Design the upright that carries the roll motor of a rover's sonar head, ten a year, outdoors in the dry. The motor's housing has a seat 60 mm across and 28 mm long; 209 mm below its axis runs a horizontal arm, 27.9 mm wide and 22 mm high, on which the upright must slide fore and aft for balancing and lock by hand, with bodywork 266 mm below the axis. Under a 2 mm cover with two M3 screws 130 mm apart it also houses a 26 x 58 mm controller, 10 mm high, with two M3 screws 50 mm apart along its length, and a 28 x 18 mm relay, 15 mm high, with two M3 screws 21 mm apart along its length, with cables leaving on both sides, and carries a 46 x 84 mm battery with two M3 screws 96 mm apart on its back, while a hand may push the head sideways with 100 N, 62 mm above the axis and 201 mm ahead of the upright's middle.

The push twists the upright by 100 N x 201 mm = 20 N m, so it should be one stiff piece. I mill it from 6061, 26 mm thick, which fits within the motor's 28 mm seat.

At the top a slit ring with a 3 mm wall grips the housing, closed by an M4 screw through a lug. At the foot a 28 x 22.1 mm window slides on the arm. Its corners are relieved so that the flats bear, and a slit below it is closed by one M4 lever. The stem widens there from 38 to 46 mm, leaving 9 mm beside the window.

Controller and relay sit in a front pocket, 30 x 120 x 20 mm. That leaves 4 mm walls and a 6 mm web, tapped M3 for the units on both faces. At the 13 mm cable holes the open section sees about 40 MPa in shear, against some 160 at yield.

The foot ends 236 mm below the axis, 30 mm above the bodywork.

CAD program (CadQuery, mm):

```python
"""Roll post. The motor's axis is z, which runs forward from the post's rear face at z = 0; y is up."""

import math
import cadquery as cq

SIDES = (-1, 1)
PITCH = {2.5: 0.45, 3: 0.5, 4: 0.7, 5: 0.8, 6: 1, 8: 1.25}
CLEAR = {2.5: 2.9, 3: 3.4, 4: 4.5, 5: 5.5, 6: 6.6, 8: 9}
THREAD_L = {2.5: 6, 3: 8, 4: 9.5}  # of blind holes
CUTTER_R = 4.5  # inside corners of milled links
SLIT = 2
JOINT_D = 66
SEAT_D = 60
LINK_GAP = 2
RING_W, LUG_W, LUG_R, LUG_SCREW_R = 26, 18, 44, 39
PAN_Z = 362
HEAD_Z = 584
ARM_W = 28
ARM_H = 22
POST_W, POST_FOOT_W, POST_TOE, POST_THREAD, POST_POCKET = 38, 46, 16, 13.5, (30, 120, 20)
ARM_DROP = HEAD_Z - PAN_Z - LINK_GAP - ARM_H / 2
RING_SCREW = (0, LUG_SCREW_R, RING_W / 2)
POST_LEVER = (0, -ARM_DROP - ARM_H / 2 - POST_TOE / 2, RING_W / 2)
POCKET_Y, POST_OUTLET_D = -105, 13
COVER_SCREWS = [(0, POCKET_Y + end * (POST_POCKET[1] / 2 + 5)) for end in SIDES]
GIMBAL_CONTROLLER_SCREWS = [(0, POCKET_Y + 20 + end * 25) for end in SIDES]
RELAY_SCREWS = [(side * 10.5, POCKET_Y - 50) for side in SIDES]
PACK_SCREWS = [(0, POCKET_Y + 5 + end * 48) for end in SIDES]
POST_OUTLETS = (0, POCKET_Y - 30, 16)


def both_sides(half):
    return [*half, *[(-x, y) for x, y in reversed(half)]]


def on_ring(edge):
    """Whether an edge lies where the lug or the stem meets the round of the ring."""
    centre = edge.Center()
    return abs(math.hypot(centre.x, centre.y) - JOINT_D / 2) < 0.01 and abs(centre.y) > 1


top, low = -ARM_DROP + ARM_H / 2, -ARM_DROP - ARM_H / 2
floor = RING_W - POST_POCKET[2]

stem = (
    cq.Workplane("XY")
    .polyline(both_sides([(POST_W / 2, 0), (POST_W / 2, top + 16), (POST_FOOT_W / 2, top + 8), (POST_FOOT_W / 2, low - POST_TOE)]))
    .close()
    .extrude(RING_W)
)
stem = stem.edges("|Z").filter(lambda e: top + 7 < e.Center().y < top + 17).fillet(8)
stem = stem.edges("|Z and <Y").fillet(2)

lug = (
    cq.Workplane("XY", origin=(0, LUG_R / 2, 0))
    .box(LUG_W, LUG_R, RING_W, centered=(True, True, False))
    .edges("|Z")
    .fillet(1)
)

# a clamp ring for a joint housing, its lug toward +y
post = cq.Workplane("XY").circle(JOINT_D / 2).extrude(RING_W).union(lug).union(stem)
post = post.edges("|Z").filter(on_ring).fillet(CUTTER_R)
post = post.cut(cq.Workplane("XY").circle(SEAT_D / 2).extrude(RING_W))
post = post.cut(cq.Workplane("XY", origin=(0, LUG_R, 0)).box(SLIT, LUG_R, RING_W, centered=(True, True, False)))

# A screw across the slit: clear on the near side, tapped through the far one.
post = post.cut(cq.Workplane("YZ", origin=RING_SCREW).circle(CLEAR[4] / 2).extrude(LUG_W / 2))
post = post.cut(cq.Workplane("YZ", origin=RING_SCREW).circle(4 / 2).extrude(-LUG_W / 2))

# the window that slides on the pan arm, its corners relieved
window = (
    cq.Workplane("XY", origin=(0, -ARM_DROP, 0))
    .rect(ARM_W, ARM_H + 0.1)
    .extrude(RING_W)
)
reliefs = (
    cq.Workplane("XY", origin=(0, -ARM_DROP, 0))
    .rarray(ARM_W - 4, ARM_H - 4, 2, 2)
    .circle(3.5)
    .extrude(RING_W)
)
slit = cq.Workplane("XY", origin=(0, low - 10, 0)).rect(SLIT, 22).extrude(RING_W)
post = post.cut(window).cut(reliefs).cut(slit)

# Blind threads, drilled three pitches deeper.
lever = cq.Workplane("YZ", origin=POST_LEVER)
post = post.cut(lever.circle(CLEAR[4] / 2).extrude(-POST_FOOT_W / 2))
post = post.cut(lever.circle(4 / 2).extrude(POST_THREAD))
post = post.cut(lever.circle((4 - PITCH[4]) / 2).extrude(POST_THREAD + 3 * PITCH[4]))

pocket = (  # for controller and relay
    cq.Workplane("XY", origin=(0, POCKET_Y, floor))
    .box(*POST_POCKET, centered=(True, True, False))
    .edges("|Z")
    .fillet(CUTTER_R)
)
post = post.cut(pocket)

cover = cq.Workplane("XY", origin=(0, 0, RING_W)).pushPoints(COVER_SCREWS)
post = post.cut(cover.circle(3 / 2).extrude(-THREAD_L[3]))
post = post.cut(cover.circle((3 - PITCH[3]) / 2).extrude(-THREAD_L[3] - 3 * PITCH[3]))

post = post.cut(
    cq.Workplane("XY")
    .pushPoints(GIMBAL_CONTROLLER_SCREWS + RELAY_SCREWS + PACK_SCREWS)
    .circle(3 / 2)
    .extrude(floor)
)
post = post.cut(cq.Workplane("YZ", origin=POST_OUTLETS).circle(POST_OUTLET_D / 2).extrude(POST_W / 2, both=True))

result = post
```
